We need the hand-side half of the left strut that carries a toy blaster's base over its handle. An outer half closes against it at Y 54.

Datum: handle axis, X forward, Y outward, Z up to the base.
- Handle: Ø28 barrel; a flat foot at X −16, Y 54, Z 8, with a 2.6 hole through its 2 mm floor. In the barrel's top, a slot X −3.2 to 1.2, Y 50.8 to 54.2, open down to Z 10.7.
- Base, which the strut meets from below: skirt at Z 52, deck underside at 60.4. Deck hole 2.6 at X −17, Y 54, in a 2 mm floor; deck slot X −8 to 4, Y 51.8 to 56.2. A Ø5 pin along Y at X −52, Z 58 ends at Y 53.9.
- Outer half: 2.6 hole at X −18, Z 42, in a 2 mm floor from Y 56 to 58. A slot X −18.6 to −13.4, up to Z 16.5 and open from Y 54 to 56.6, takes the foot of our half. Its top edge lies at Z 51.7.
- Hand: keep outside Y 45.

With the trigger fitted on this side, a hard pull on it loads the strut with 43 N along X. 50,000 a year, outdoors.

The half-strut is a shallow ABS tray, 5 mm deep, with a 1.5 mm skin toward the hand and its open side toward the outer half. Closed together they make a box, which resists the 43 N better than a flat plate of the same weight.

- **Handle end:** the rim follows the barrel with 0.1 mm of room. A tab drops 2.4 mm into the barrel's slot to take the push along X. It measures 4.2 mm along X, which leaves 0.1 mm of room at each end, while the foot's screw has 0.15 mm in its hole. So if the clamp slips, the tab meets the push first, and the screw only has to clamp. A tab of 4 mm would have 0.2 mm of room and leave the push to the screw.
- **Base end:** a 2 mm tab stands in the deck's slot. At the rear a stalk ends in a fork, 5.1 mm wide and open upward, because the strut meets the pin from below. With 0.05 mm of room at each side, the fork is the first to meet the 43 N if the deck's screw slips. So the stalk starts 3 mm inside the rim, and stalk and fork are 5 mm thick, like the tray. A stalk 3 mm thick that started at the rim's edge would stand half off it, on a neck of 2.1 × 3 mm, which breaks at about 8 N along X on the fork. As it is, even the whole 43 N bends the 4 mm wide stalk with only 43 × 10.3 / 13.3 = 33 MPa, where ABS yields at about 40. The fork's wall round the pin is 3 mm. Under the pin the 43 N bend it with 43 × 4.05 / 7.5 = 23 MPa, which the tight curve raises to 31 and the pull of 43 / 15 to 34; a wall of 2.25 mm would come to 51.
- **Screws:** three 1.8 mm pilot holes for 2.3 × 8 screws, at foot, deck and outer half. Through 2 mm floors each bites 6 mm.

The inner face lies at Y 49, clear of the hand. Two side pins in the mould form the pilots of foot and deck.

CAD program (build123d, mm):

```python
"""Left inner bracket, drawn lying down: X is the brief's X, Y is the brief's Z, and Z counts from the joint at the brief's Y 54 toward the hand."""

import math
from build123d import *

LEFT = 1
TOP = 1
BOTTOM = -1
WALL, THIN_WALL = 1.8, 1.5
RIB = 1.3
DRAFT = 1
FIT_DRAFT = 0.6  # ribs, bores and running faces
SHUT_DRAFT = 4  # where steel shuts on steel
PILOT, PILOT_DEEP, THROUGH, SUNK = 1.8, 7.5, 2.6, 4.9
BOSS, SUNK_BOSS, SUNK_FLOOR = 4.8, 7.2, 2
BARREL_R = 14
FOOT_X = -16
FOOT_Z = 8
DECK_Z = 63
DECK_UNDER = 60.4
SKIRT_Z = 52
REAR_PIN = (-52, 58)
BAR_D = 5
DECK_SCREW_X = -17
BRACKET_SCREW, BRACKET_DEEP = (-18, 42), (5, 6)
HOOK_X, HOOK_W, HOOK_Z = (-10.2, 1), 3.6, 7.2
KNOB_D, KNOB_L = 13, 10.5
ALONG_Y = Plane((0, 0, 0), x_dir=(1, 0, 0), z_dir=(0, 1, 0))  # plans in (X, -Z), heights along +Y


def turned(points, angle, to=(0, 0)):
    """Corners turned about the origin, then moved."""
    c, s = math.cos(math.radians(angle)), math.sin(math.radians(angle))
    return [(to[0] + x * c - y * s, to[1] + x * s + y * c, *rest) for x, y, *rest in points]


def outline(points):
    """A face from corners (x, y) or (x, y, radius)."""
    if not isinstance(points, list):
        return points
    ring = list(points)
    if sum(a[0] * b[1] - a[1] * b[0] for a, b in zip(ring, ring[1:] + ring[:1])) < 0:
        ring.reverse()
    turns = []
    for before, here, after in zip(ring[-1:] + ring[:-1], ring, ring[1:] + ring[:1]):
        p, radius = Vector(*here[:2]), here[2] if len(here) > 2 else 0
        a, b = Vector(*before[:2]) - p, Vector(*after[:2]) - p
        half = math.radians(a.get_angle(b)) / 2
        run = min(radius / math.tan(half), *(v.length * (0.48 if len(o) > 2 and o[2] else 0.9) for v, o in ((a, before), (b, after))))
        a, b = a.normalized(), b.normalized()
        turns.append([p + a * run, p + (a + b).normalized() * (run * (1 - math.sin(half)) / math.cos(half)), p + b * run] if run > 0.01 else [p])
    arcs = [Edge.make_three_point_arc(*t) for t in turns if len(t) == 3]
    return Face(Wire([*arcs, *(Edge.make_line(a[-1], b[0]) for a, b in zip(turns, turns[1:] + turns[:1]))]))


def rect(x0, x1, y0, y1, radius=0):
    return [(x0, y0, radius), (x1, y0, radius), (x1, y1, radius), (x0, y1, radius)]


def strip(a, b, width):
    """A straight bar from a to b."""
    return turned(rect(0, math.dist(a, b), -width / 2, width / 2), math.degrees(math.atan2(b[1] - a[1], b[0] - a[0])), a)


def stroke(points, width, radius=0):
    """A band of even width along a bent line."""
    line, edges = [Vector(*p) for p in points], ([], [])
    ways = [(b - a).normalized() for a, b in zip(line, line[1:])]
    for p, u, v in zip(line, ways[:1] + ways, ways + ways[-1:]):
        across = Vector(-(u.Y + v.Y), u.X + v.X) * (width / 2 / (1 + u.dot(v)))
        bend = u.cross(v).Z
        for edge, way in zip(edges, (1, -1)):
            edge.append(((p + across * way).X, (p + across * way).Y, max(radius - way * math.copysign(width / 2, bend), 0) if radius and bend else 0))
    return edges[0] + edges[1][::-1]


def disc(at, d):
    return Face(Wire.make_circle(d / 2, Plane((*at, 0))))


def union(*plans, less=()):
    face = outline(plans[0]).fuse(*map(outline, plans[1:])) if plans[1:] else outline(plans[0])
    return (face.cut(*map(outline, less)) if less else face).clean().faces()[0]


def slab(plan, z0, z1, lean=DRAFT, edge=0, blend=0, at=Plane.XY):
    """A plan extruded from z0, where it is true, to z1, with its sides drafted by lean; edge chamfers the far end and blend rounds it."""
    way = 1 if z1 > z0 else -1
    solid = extrude(outline(plan).moved(Pos(0, 0, z0)), amount=abs(z1 - z0), dir=(0, 0, way), mode=Mode.PRIVATE).solid()
    if lean:
        solid = solid.draft([f for f in solid.faces() if abs(f.normal_at().Z) < 0.5], Plane((0, 0, z0), z_dir=(0, 0, way)), lean)
    if edge or blend:
        far = min(solid.faces(), key=lambda f: abs(f.center().Z - z1)).edges()
        solid = solid.chamfer(edge, None, far) if edge else solid.fillet(blend, far)
    return solid.moved(at.location)


def within(solid, *limits):
    """What of a solid lies inside all the limits."""
    for limit in limits:
        solid = Compound(solid.intersect(limit).solids())
    return solid


def pad(plan, z0, z1, lean=DRAFT, clip=None, **more):
    solid = slab(plan, z0, z1, lean, **more)
    add(within(solid, clip) if clip else solid)


def pocket(plan, z0, z1, lean=DRAFT, clip=None, **more):
    solid = slab(plan, z0, z1, lean, **more)
    add(within(solid, clip) if clip else solid, mode=Mode.SUBTRACT)


def boss(centre, d, z0, z1, lean=FIT_DRAFT, **more):
    pad(disc(centre, d), z0, z1, lean, **more)


def hole(centre, d, z0, z1, lean=FIT_DRAFT, **more):
    pocket(disc(centre, d), z0, z1, lean, **more)


def screw_boss(centre, level, roof, face=0, clip=None):
    """One half of a screwed joint that meets the other at face: the top one has the pilot, the bottom one sinks the head."""
    boss(centre, BOSS if level == TOP else SUNK_BOSS, face * level, roof, -FIT_DRAFT, clip=clip)


def screw_hole(centre, level, face=0):
    if level == TOP:
        hole(centre, PILOT, face, face + PILOT_DEEP, 0)
    else:
        hole(centre, THROUGH, -face, SUNK_FLOOR - face, 0)
        hole(centre, SUNK, SUNK_FLOOR - face, 30, -FIT_DRAFT)


def bracket_reliefs():
    """The rooms under an outer bracket's hooks, and the slot for the inner one's foot."""
    return [*(slab(rect(x - 0.7, x + HOOK_W + 0.7, SKIRT_Z - 0.7, DECK_UNDER + 0.15), 0, HOOK_Z, SHUT_DRAFT) for x in HOOK_X),
            slab(rect(FOOT_X - 2.6, FOOT_X + 2.6, FOOT_Z - 1, FOOT_Z + 8.5), 0, 2.6, 0)]


side = LEFT
inner = True

top, deep, level = SKIRT_Z - 0.3, BRACKET_DEEP[not inner], TOP if inner else BOTTOM
plan = union([(5, FOOT_Z), (-1, 23.5, 8), (-12, 38.5, 2), (7, 48.5, 2), (9.6, top), (-20, top, 3), (-34, 45.6, 3), (-44, 47.5, 2), (-47, 44, 2),
              (-47, 36, 2), (-40, 29, 3), (-22.4, 10.6, 2), (-20.3, FOOT_Z)], less=[disc((0, 0), 2 * BARREL_R + 0.2)])
room = [(0.8, 16), (-2.7, 22.6, 6), (-14.8, 39, 2), (3, 48.8), (3, 50), (-19.7, 50, 2), (-33.8, 43.8, 4), (-43.4, 45.5), (-45.2, 43.3), (-45.2, 36.8),
        (-38.7, 30.3, 2), (-20.8, 11.6), (-18, 11.6), (-18, 9.8), (-14, 9.8), (-14, 11.6), (-11.6, 11.6), (-7, 14.6)]
with BuildPart() as half:
    pad(plan, 0, deep, edge=0.8)
    for x in () if inner else HOOK_X:
        pad(rect(x, x + HOOK_W, 48.6, DECK_UNDER - 0.4, 0.8), 0, HOOK_Z + 1.7, FIT_DRAFT, edge=0.5)
    if not inner:  # the corner knob, on its stalk
        pad(strip((-42.5, 45), REAR_PIN, 5.6), 0, 4.6, edge=0.5)
        boss(REAR_PIN, KNOB_D, 0, KNOB_L, DRAFT, blend=1.2)
        hole(REAR_PIN, KNOB_D - 2 * WALL, 0, KNOB_L - 2.4)
        pad(turned(rect(-5, 5, -RIB / 2, RIB / 2), 126, REAR_PIN), 0, KNOB_L - 2, -FIT_DRAFT)
        pocket(union(disc(REAR_PIN, 9.4), less=[disc(REAR_PIN, 8)]), KNOB_L + 1, KNOB_L - 0.8, 0)
        pocket(turned(rect(-4.3, 4.3, -0.6, 0.6), 20, REAR_PIN), KNOB_L + 1, KNOB_L - 0.8, 0)
    pocket(room, 0, deep - THIN_WALL, blend=0.5)
    pad([(-5, top - 1), (-0.6, top - 1), (-0.6, DECK_UNDER + 0.2), (3.6, DECK_UNDER + 0.2), (3.6, DECK_Z + 1.5, 0.8), (-7.6, DECK_Z + 1.5, 0.8),
         (-7.6, DECK_UNDER + 0.2), (-5, DECK_UNDER + 0.2)], 0, 2, 0)  # tab
    screw_boss(BRACKET_SCREW, level, deep - 1, face=-2)
    if inner:
        pad(stroke([(-41, 45), (REAR_PIN[0] + 2, REAR_PIN[1] - 2.5)], 4), 0, deep, 0)  # stalk, rooted inside the rim, with a fork under the base's rear pin
        pad(union(disc(REAR_PIN, BAR_D + 6.1), less=[disc(REAR_PIN, BAR_D + 0.1),
                                           rect(REAR_PIN[0] - BAR_D / 2 - 0.05, REAR_PIN[0] + BAR_D / 2 + 0.05, REAR_PIN[1], 70)]), 0, deep, 0)
        pocket(disc(REAR_PIN, BAR_D + 0.1), 0, deep + 1, 0)
        pad(rect(-3.1, 1.1, BARREL_R - 2.4, BARREL_R + 1), 0, 3, 0)  # tab in the barrel; meets a push before the foot's screw does
        pad(rect(FOOT_X - 2.4, FOOT_X + 2.4, FOOT_Z + 1, FOOT_Z + 8.3), 0, deep - 1, -FIT_DRAFT)
        pad(rect(FOOT_X - 2.4, FOOT_X + 2.4, FOOT_Z, FOOT_Z + 8.3), 0, -2.4, FIT_DRAFT)
        for way in (1, -1):
            pad(rect(DECK_SCREW_X - 2.4, DECK_SCREW_X + 2.4, top + 0.1 - 1.5 * (way > 0), DECK_UNDER), 0, way * 2.4, 0)
        add([slab(disc((FOOT_X, 0), PILOT), FOOT_Z - 1, FOOT_Z + 7, 0, at=ALONG_Y),
             slab(disc((DECK_SCREW_X, 0), PILOT), DECK_UNDER + 1, DECK_UNDER - 7, 0, at=ALONG_Y)], mode=Mode.SUBTRACT)
        screw_hole(BRACKET_SCREW, level, face=-2)
    else:
        add(bracket_reliefs(), mode=Mode.SUBTRACT)
        boss(BRACKET_SCREW, 12, deep - 1, deep + 0.8, 0, edge=0.5)
        boss((-42, 43), 6, deep - 1, deep + 0.8, 0, edge=0.5)
        pocket(turned(rect(-3.5, 3.5, -0.5, 0.5), 130, (-42, 43)), deep + 1, deep + 0.1, 0)
        for row in range(3):  # dimples
            for k in range(4 - abs(row - 1)):
                hole(turned([(3 * k + 1.5 * abs(row - 1), 2.7 * (row - 1))], 132, (-35.5, 31.6))[0], 1.5, deep + 1, deep - 0.5, 0)
        for k in range(4):  # grooves
            pocket(turned(rect(0, 6, -0.5, 0.5), 0, (-25 - 4 * k, 15 + 4.1 * k)), deep + 1, deep - 0.5, 0)
        for a, b in (((-12, 29), (-30, 29)), ((-11, 27.5), (-18, 15))):
            pocket(strip(a, b, 1), deep + 1, deep - 0.5, 0)
        screw_hole(BRACKET_SCREW, level, face=-2)
    if inner != (side == LEFT):
        mirror(about=Plane.XY, mode=Mode.REPLACE)

result = half.part
```
